Needed: the part that hangs an air preparation unit on a wall and also clamps its two bodies together at the back. Zero is the port axis, midway between the bodies.

The bodies' rear faces are 15 mm behind zero and the wall is 40 mm behind. Each rear face has a pocket 3.5 mm wide, 17 mm high and 2 mm deep, with walls leaning 20° and its near edge 8 mm from the middle. Between the bodies a boss, 10 mm square, ends 18.5 mm behind zero. It takes an M4x10 cap screw, tightened from behind to 1,500 N. A clamp with the same jaw, wedges and screw grips the bodies at the front. Air parts the bodies with 570 N, 860 N at proof.

The wall has two M6 screws, level, 22.5 mm apart. They are driven from the front, over port blocks 15 mm high and a gauge 26.5 mm high.

The unit hangs indoors and weighs up to 1.25 kg. A hand pushes up with 30 N, 42.5 mm left of zero. Volume is 100,000 a year.

Clamping and hanging are one casting here, which saves a joint between clamp and arm. Two wedges bear on the pockets' 20° flanks. At friction of 0.15 each presses its body inward with 750 N / tan 28.5° = 1,380 N, against 430 N at proof, as the front clamp takes the other half of the 860 N. The jaw stays 0.5 mm off the bodies, so that the wedges take the whole pull.

From the jaw's upper part a neck leans up and back to the wall plate. It leaves the M4 screw open to a key from behind, and the lean lets two die halves release it without a slide. The hand's 30 N, 33 mm in front of the plate and 42.5 mm aside, bend the 20 x 7 mm neck with 990 Nmm / 163 mm³ = 6 MPa and twist it with 1,275 Nmm / 260 mm³ = 5 MPa.

The slots lie 31.75 mm above the axis, where a driver passes over the gauge. They are 11 x 6.5 mm, which allows the M6 screws 2.5 mm of error to either side. Die-cast A380 carries the wedge load without creep and needs no machining.

The part in FreeCAD (millimetres):

```python
"""Bracket. The rear clamp, which wedges the bodies together as the front one does, with an arm to the wall."""

import FreeCAD as App
import Part
from FreeCAD import Vector
from math import radians, sqrt, tan

SPACER_T = 10
POCKET_H = 17
POCKET_DEPTH = 2
POCKET_EDGE = 3
WEDGE = 20
JAW_W = 20.7
JAW_H = 27
JAW_TOP = 12.7
JAW_DEPTH = 11
JAW_SEAT = 7
JAW_GAP = 0.5
BRACKET_W, BRACKET_BOTTOM, BRACKET_TOP, BRACKET_SLOTS = 41.6, 24, 39.5, 22.5
BRACKET_REACH, BRACKET_T = 25, 7  # from the bodies to the wall, and the plate's thickness


def slope(degrees):
    return tan(radians(degrees))


def polygon(points):
    """A closed wire through the points."""
    return Part.makePolygon(points + points[:1])


def rectangle(w, h, z, x=0):
    """A rectangle about (x, 0) at height z."""
    return polygon([Vector(x + i * w / 2, j * h / 2, z) for i, j in ((-1, -1), (1, -1), (1, 1), (-1, 1))])


def rounded_square(size, r, z):
    """A square about the origin at height z, with corners of radius r."""
    a = size / 2
    b = a - r
    c = b + r * sqrt(0.5)
    p = [Vector(x, y, z) for x, y in ((a, -b), (a, b), (b, a), (-b, a), (-a, b), (-a, -b), (-b, -a), (b, -a))]
    mid = [Vector(x, y, z) for x, y in ((c, c), (-c, c), (-c, -c), (c, -c))]
    edges = []
    for i in range(4):
        edges.append(Part.makeLine(p[2 * i], p[2 * i + 1]))
        edges.append(Part.Arc(p[2 * i + 1], mid[i], p[(2 * i + 2) % 8]).toShape())
    return Part.Wire(edges)


def slot(length, width, x, y, z):
    """A slot along x about (x, y) at height z, measured over its ends."""
    r = width / 2
    b = length / 2 - r
    p1, p2 = Vector(x - b, y - r, z), Vector(x + b, y - r, z)
    p3, p4 = Vector(x + b, y + r, z), Vector(x - b, y + r, z)
    return Part.Wire([
        Part.makeLine(p1, p2),
        Part.Arc(p2, Vector(x + b + r, y, z), p3).toShape(),
        Part.makeLine(p3, p4),
        Part.Arc(p4, Vector(x - b - r, y, z), p1).toShape(),
    ])


def rod(d, start, end, draft):
    """A round of diameter d at start, which narrows toward end by its draft."""
    length = abs(end - start)
    return Part.makeCone(d / 2, d / 2 - length * slope(draft), length, Vector(0, 0, start), Vector(0, 0, end - start))


def make_clamp(arm):
    """Origin on the bodies' face, z outward. The jaw stands off them by what its screw can take up."""
    inner = SPACER_T / 2 + POCKET_EDGE
    jaw = Part.makeLoft([
        rectangle(JAW_W, JAW_H, JAW_GAP),
        rectangle(JAW_W - 0.1, JAW_H - 0.1, 2.5),
        rectangle(JAW_TOP, JAW_TOP, JAW_DEPTH),
    ], True, True)
    wedges = []
    for way in (-1, 1):  # wedges
        sections = []
        for z, outer in ((JAW_GAP, JAW_W / 2), (JAW_GAP - POCKET_DEPTH, JAW_W / 2 - 0.1)):
            x = way * (inner - z * slope(WEDGE) + outer) / 2
            sections.append(rectangle(outer - inner + z * slope(WEDGE), POCKET_H - 0.6 + 2 * z * slope(WEDGE), z, x))
        wedges.append(Part.makeLoft(sections, True, True))
    clamp = jaw.multiFuse(wedges + [arm]).removeSplitter()

    # room for the spacer's boss
    inset = (4.4 - JAW_GAP) * slope(3)
    room = Part.makeLoft([rounded_square(11.4, 1, JAW_GAP), rounded_square(11.4 - 2 * inset, 1 - inset, 4.4)], True, True)
    clamp = clamp.cut(room)
    clamp = clamp.cut(rod(8.3, JAW_DEPTH, JAW_SEAT, 3))
    clamp = clamp.cut(rod(4.8, JAW_SEAT, 3, 3))
    return clamp.removeSplitter()


front, middle = BRACKET_REACH - BRACKET_T, (BRACKET_TOP + BRACKET_BOTTOM) / 2


def plate_outline(z, inset):
    """The plate's outline at height z, with all its sides moved in by inset."""
    a = BRACKET_W / 2 - inset
    b = (BRACKET_TOP - BRACKET_BOTTOM) / 2 - inset
    c = 3.2 - inset * (2 - sqrt(2))
    corners = ((a, c - b), (a, b - c), (a - c, b), (c - a, b), (-a, b - c), (-a, c - b), (c - a, -b), (a - c, -b))
    return polygon([Vector(x, middle + y, z) for x, y in corners])


# the neck leans back to the wall
profile = [(5.2, JAW_GAP), (JAW_H / 2, JAW_GAP), (BRACKET_BOTTOM - 0.5, front), (26, front), (26, BRACKET_REACH), (18, BRACKET_REACH)]
neck = Part.Face(polygon([Vector(-JAW_W / 2, y, z) for y, z in profile])).extrude(Vector(JAW_W, 0, 0))
inset = BRACKET_REACH * slope(1)
neck = neck.common(Part.makeLoft([
    rectangle(JAW_W, 80, JAW_GAP),
    rectangle(JAW_W - 2 * inset, 80 - 2 * inset, JAW_GAP + BRACKET_REACH),
], True, True))

plate = Part.makeLoft([
    plate_outline(front, 1),
    plate_outline(front + 1, 0),
    plate_outline(BRACKET_REACH, (BRACKET_T - 1) * slope(1.5)),
], True, True)
arm = neck.fuse(plate).removeSplitter()

# slots for M6 wall screws
inset = BRACKET_T * slope(3)
for x in (-BRACKET_SLOTS / 2, BRACKET_SLOTS / 2):
    arm = arm.cut(Part.makeLoft([
        slot(11.7, 7.2, x, middle, BRACKET_REACH),
        slot(11.7 - 2 * inset, 7.2 - 2 * inset, x, middle, front),
    ], True, True))

result = make_clamp(arm)
Part.show(result)
```
